Four quadcopter arms are clamped between two hub plates, and something must fill the middle so that the plates stay flat and the arms line up. That is this piece. Datum: frame's centre, x across, y forward.

The arms are 4 mm phenolic laminate, 20 mm wide, at 45° to the axes. Their roots end square at radius 35, each with two half-round notches 3.2 mm across, centred at radius 34.9 and 5.5 mm off the centre line, corners rounded at 1.2 mm. The hub plates are a stubby X: a waist 52 mm wide and 56 mm long, with a 20 mm wide stub along each arm out to radius 50, blended into the waist at 10 mm.

Tabs of 2.0 × 6.5 mm (long side forward) pass through at (±21, ±21.75). Inside, leave room for 5.7 mm screw heads at (±15.25, ±15.25) and (±21, 0), and for a 20 mm strap that crosses from x = −21 to +21. Quantity is 1,000 a year.

Its thickness must equal the arms', or the bolts clamp one and not the other. So it is routed from the same 4 mm phenolic laminate sheet as the arms.

The outside follows the hub plates and is cut off square at radius 34.9, 0.1 mm from each root. Eight round teeth, 3.0 mm across, enter the notches with 0.1 mm of play. Their flanks are blended at 1.2 mm, which a router can cut and which matches the notches' corners.

The inside is one opening. Its main part, 37 × 40 mm, clears the four inner screw heads by 0.4 mm. A 45.4 × 21 mm cross-cut passes the strap, and 6.5 mm rounds at (±21, 0) clear the outer heads. They leave 1.75 mm of wall at the waist. That is thin, but it lies clamped between the plates.

The tab slots have 0.15 mm of play, corner reliefs and a 0.3 mm lead-in.

The model, in CadQuery:

```python
"""Spacer."""

import math
import cadquery as cq

ARM_T = 4.0  # arms and spacer come from one sheet
SIDE_T = 2.0
PLAY = 0.15  # of a tab in its slot
RELIEF_D = 1.2  # round corner reliefs, which let a square edge seat in a routed corner
LEAD_IN = 0.3  # chamfer on the tab slots
ARM_ANGLES = (45, 135)
ARM_W = 20.0
ROOT_R = 35.0
ROOT_PLAY = 0.1  # between the root and the spacer
TOOTH_D, TOOTH_BLEND = 3.0, 1.2  # two round teeth of the spacer enter notches in each root and line up its bolt holes
OUTER_BOLT_PITCH = 11.0
WAIST_W, WAIST_L, WAIST_BLEND = 52.0, 56.0, 10.0
WAIST_CHAMFER = 6.0  # keeps the waist's corners inside the arms
BAY_L = 40.0
TOWER_ACCESS_D = 6.5
STRAP_W = 3.4
STRAP_L = 21.0  # passes a standard 20 mm battery strap
STRAP_R = 1.2
ROOM_W, ROOM_R = 37.0, 3.0  # room in the spacer for the stack's screw heads and the strap
TOWER_W = 40.0  # inside
FOOT_L = 50.0
TAB_L = 6.5
SIDE_X = (TOWER_W + SIDE_T) / 2
TAB_Y = (FOOT_L - TAB_L) / 2
SEAT_R = ROOT_R - ROOT_PLAY


def square_of(width, length):
    return [(sx * width / 2, sy * length / 2) for sx, sy in ((1, 1), (-1, 1), (-1, -1), (1, -1))]


TAB_SLOTS = square_of(2 * SIDE_X, 2 * TAB_Y)


def relieved_slot(width, length):
    """A slot with a round relief in its long sides at each corner."""
    x, y = width / 2, length / 2
    bulge, middle, inner = x + RELIEF_D / 2, y - RELIEF_D / 2, y - RELIEF_D
    return (
        cq.Workplane("XY")
        .moveTo(-x, y)
        .lineTo(x, y)
        .threePointArc((bulge, middle), (x, inner))
        .lineTo(x, -inner)
        .threePointArc((bulge, -middle), (x, -y))
        .lineTo(-x, -y)
        .threePointArc((-bulge, -middle), (-x, -inner))
        .lineTo(-x, inner)
        .threePointArc((-bulge, middle), (-x, y))
        .close()
        .extrude(ARM_T)
    )


def upper_rims(part):
    """The edges of all openings in a plate's upper face."""
    return [edge for wire in part.faces(">Z").val().innerWires() for edge in wire.Edges()]


# a bar across the frame, with the round teeth at both ends
bar = (
    cq.Workplane("XY")
    .rect(2 * SEAT_R, ARM_W)
    .extrude(ARM_T)
    .pushPoints([(0, OUTER_BOLT_PITCH / 2), (0, -OUTER_BOLT_PITCH / 2)])
    .slot2D(2 * SEAT_R + TOOTH_D, TOOTH_D)
    .extrude(ARM_T)
    .edges("|Z")
    .filter(lambda e: abs(e.Center().y) < ARM_W / 2 - 0.1)
    .fillet(TOOTH_BLEND)
)

spacer = cq.Workplane("XY").rect(WAIST_W, WAIST_L).extrude(ARM_T).edges("|Z").chamfer(WAIST_CHAMFER)
for angle in ARM_ANGLES:
    spacer = spacer.union(bar.rotate((0, 0, 0), (0, 0, 1), angle))
spacer = (
    spacer.edges("|Z")
    .filter(lambda e: math.hypot(e.Center().x, e.Center().y) < SEAT_R - 0.1)
    .fillet(WAIST_BLEND)
)

tab_slot = relieved_slot(SIDE_T + PLAY, TAB_L + PLAY)
for x, y in TAB_SLOTS:
    spacer = spacer.cut(tab_slot.translate((x, y, 0)))
spacer = spacer.newObject(upper_rims(spacer)).chamfer(LEAD_IN)

# room for the stack's screw heads, the strap and the tower screws' heads
room = cq.Workplane("XY").rect(ROOM_W, BAY_L).extrude(ARM_T).edges("|Z").fillet(ROOM_R)
strap = cq.Workplane("XY").rect(2 * SIDE_X + STRAP_W, STRAP_L).extrude(ARM_T).edges("|Z").fillet(STRAP_R)
tower_access = cq.Workplane("XY").slot2D(2 * SIDE_X + TOWER_ACCESS_D, TOWER_ACCESS_D).extrude(ARM_T)

result = spacer.cut(room.union(strap).union(tower_access))
```
